This socket fixes a quadcopter's landing leg, a 20 mm aluminium tube, under the frame's bottom plate, and has to let go of it for repair. The datum is where the leg's axis meets the plate's underside: the leg leans 26° outboard going down, its top end stops 10.6 mm down the axis, and it has an M3 cross hole, fore and aft, 7 mm below that end; the plate has M3 holes at ±11 mm across the craft and ±18 mm along it, and a hand-turned ring with an M25 x 1.5 thread and an 11° inner cone closes round the lower end to grip the leg. A touchdown pushes up with 170 N at the skid, 78 mm outboard of the datum, and 2,000 are needed a year.

The touchdown puts about 10 N m into the leg at the socket's mouth, so I hold 33 mm of tube; the side forces are then about 300 N at the leg's top and 375 N at the mouth. PA6-GF30 gives the stiffness, and moulding forms the slanted flange and its ribs in one piece.

The flange is 42 x 46 mm and 3.5 mm thick. Three ribs run from it down the inboard side, which the landing load pulls. The lower end is slit into four jaws, 18 mm deep, with a cone for the ring. Only the jaws' last 8 mm are bored tight, at 19.92 mm; behind them the bore is 20.15 mm, so the leg slides in by hand.

The bore and the M25 x 1.5 thread are machined after moulding, because moulding draft would spoil both. A countersunk cross hole takes an M3 bolt through the leg, which holds it against pull and twist.

The model, in CadQuery:

```python
"""Leg socket."""

import math
import cadquery as cq

ARM_Z, ARM_D = 187, 30
M3_CLEAR = 3.4
M3_FIT = 3.2
DRAFT, LEAST_DRAFT = 1, 0.6
TUBE_GRIP = 0.08  # the beds that clamp a tube are this much smaller than it
SLOPE, LEAST_SLOPE = (math.tan(math.radians(angle)) for angle in (DRAFT, LEAST_DRAFT))
FLOOR_T = 1.9
DECK_Z = ARM_Z - ARM_D / 2
BELLY_Z = DECK_Z - FLOOR_T
CAP_D = 20
SKID_Z = CAP_D / 2
LEG_LEAN = 26
LEG_D = 20
LEG_START = 9.5
LEG_L = 158
LEG_SPAN = (BELLY_Z - SKID_Z) / math.cos(math.radians(LEG_LEAN))
SOCKET_FLANGE, SOCKET_CORNER, SOCKET_INBOARD, SOCKET_SCREWS = (42, 46, 3.5), 9, 4, (22, 36)  # the flange lies so far inboard of the leg
SOCKET_RIB_T, SOCKET_RIB_R, SOCKET_RIB_ANGLES = 2.8, 21, (-30, 0, 30)  # inboard, ribs flare from the collar to the flange
SOCKET_D, SOCKET_NECK_D, SOCKET_L, COLLET_CORED_D, COLLET_BORE = 26, 17.5, 44, 19.6, LEG_D - TUBE_GRIP
LEG_PLAY, JAW_L, JAW_RAMP, JAW_LEAD = 0.15, 8, 2, (0.2, 0.6)  # only the jaws' ends grip, behind them the leg slides; their lead-in: across, along
COLLET_PROFILE = [(COLLET_BORE / 2 + JAW_LEAD[0], 0), (COLLET_BORE / 2, JAW_LEAD[1]), (COLLET_BORE / 2, JAW_L), ((LEG_D + LEG_PLAY) / 2, JAW_L + JAW_RAMP)]  # radius, depth from the mouth
SOCKET_FLOOR = LEG_START + LEG_L - LEG_SPAN
CROSS_BOLT_DOWN, CROSS_BOLT_FACE, CROSS_SINK_D = 7, 13.2, 8.2  # from the leg's end, from its axis, countersink
COLLET_THREAD_D = 25
COLLET_THREAD = (24, 36)
COLLET_TIP_D, COLLET_SLIT, JAW_CONE_START, JAW_CONE_ANGLE = 21.8, (1.8, 18), 40.5, 11
CROSS_BOLT = cq.Workplane("ZX", origin=(0, CROSS_BOLT_FACE, SOCKET_FLOOR - CROSS_BOLT_DOWN))  # fore and aft in the socket; z points to the bolt's head
FLANGE_SCREWS = [(a * SOCKET_SCREWS[0] / 2, b * SOCKET_SCREWS[1] / 2) for a in (1, -1) for b in (1, -1)]
FLANGE_PLANE = cq.Plane(
    origin=(0, 0, 0),
    xDir=(math.cos(math.radians(LEG_LEAN)), 0, -math.sin(math.radians(LEG_LEAN))),
    normal=(math.sin(math.radians(LEG_LEAN)), 0, math.cos(math.radians(LEG_LEAN))),
)


def turned(*profile):
    """A closed (radius, z) profile revolved about z."""
    return cq.Workplane("XZ").polyline(profile).close().revolve(360, (0, 0, 0), (0, 1, 0))


def taper(d, z0, z1, slope=SLOPE):
    """A round boss or core pin: d across at z0, and narrower by its draft at z1."""
    return turned((0, z0), (d / 2, z0), (d / 2 - slope * abs(z1 - z0), z1), (0, z1))


def cone_r(depth):
    """The cone on which collar and jaws meet."""
    return COLLET_TIP_D / 2 + (SOCKET_L - depth) * math.tan(math.radians(JAW_CONE_ANGLE))


def socket_moulding():
    """z runs up the leg; the origin lies in the flange's face. The slit end is a collet that the collar closes."""
    length, width, thick = SOCKET_FLANGE
    start, end = COLLET_THREAD
    lean = math.tan(math.radians(LEG_LEAN))
    body = turned((0, 10), (SOCKET_D / 2 + 0.6, 10), (SOCKET_D / 2, -start), (COLLET_THREAD_D / 2 + 0.2, -end + 1), (cone_r(JAW_CONE_START) + 0.06, -end),
                  (cone_r(JAW_CONE_START), -JAW_CONE_START), (COLLET_TIP_D / 2, -SOCKET_L), (0, -SOCKET_L))

    gussets = cq.Workplane("XY").placeSketch(
        cq.Sketch().rect(2.6, width - 2).moved(cq.Location((0, 0, -1))),
        cq.Sketch().rect(1.8, SOCKET_D - 2).moved(cq.Location((0, 0, SOCKET_FLOOR - 2))),
    ).loft()
    body = body.union(gussets)

    for angle in SOCKET_RIB_ANGLES:
        top = SOCKET_RIB_R * math.cos(math.radians(angle)) * lean - thick / 2
        sections = [
            cq.Sketch().rect(reach, wide).moved(cq.Location((-reach / 2, 0, z)))
            for z, reach, wide in ((top, SOCKET_RIB_R, SOCKET_RIB_T), (1 - start, SOCKET_D / 2 - 0.5, SOCKET_RIB_T - 0.8))
        ]
        rib = cq.Workplane("XY").placeSketch(*sections).loft()
        body = body.union(rib.rotate((0, 0, 0), (0, 0, 1), angle))

    face = cq.Sketch().rect(length, width).vertices().fillet(SOCKET_CORNER).reset()
    back = cq.Sketch().rect(length - 0.3, width - 0.3).vertices().fillet(SOCKET_CORNER - 0.15).reset()
    flange = cq.Workplane(FLANGE_PLANE).placeSketch(
        face.moved(cq.Location((-SOCKET_INBOARD, 0, 0))),
        back.moved(cq.Location((thick * lean - SOCKET_INBOARD, 0, -thick))),
    ).loft()
    body = body.union(flange)

    # nothing stands above the flange's face
    body = body.cut(cq.Workplane(FLANGE_PLANE).rect(100, 100).extrude(50))
    body = body.cut(taper(SOCKET_NECK_D + 0.6, 10, SOCKET_FLOOR))
    body = body.cut(taper(COLLET_CORED_D, -SOCKET_L, SOCKET_FLOOR, LEAST_SLOPE))

    slit = cq.Workplane("XY", origin=(0, 0, -SOCKET_L)).rect(2 * SOCKET_D, COLLET_SLIT[0]).extrude(COLLET_SLIT[1], taper=LEAST_DRAFT)
    for angle in (45, 135):
        body = body.cut(slit.rotate((0, 0, 0), (0, 0, 1), angle))
    return body


socket = socket_moulding()
socket = socket.cut(turned((0, -SOCKET_L), *((r, depth - SOCKET_L) for r, depth in COLLET_PROFILE), (COLLET_PROFILE[-1][0], SOCKET_FLOOR), (0, SOCKET_FLOOR)))
socket = socket.cut(
    cq.Workplane("XY", origin=(0, 0, -SOCKET_L))
    .circle(COLLET_THREAD_D)
    .circle(COLLET_THREAD_D / 2)
    .extrude(SOCKET_L - COLLET_THREAD[0])
)
socket = socket.copyWorkplane(CROSS_BOLT).pushPoints([(0, 0)]).cskHole(M3_FIT, CROSS_SINK_D, 90)
socket = socket.cut(
    cq.Workplane(FLANGE_PLANE)
    .pushPoints(FLANGE_SCREWS)
    .circle(M3_CLEAR / 2)
    .extrude(1.5 * SOCKET_FLANGE[2], both=True)
)

result = socket
```
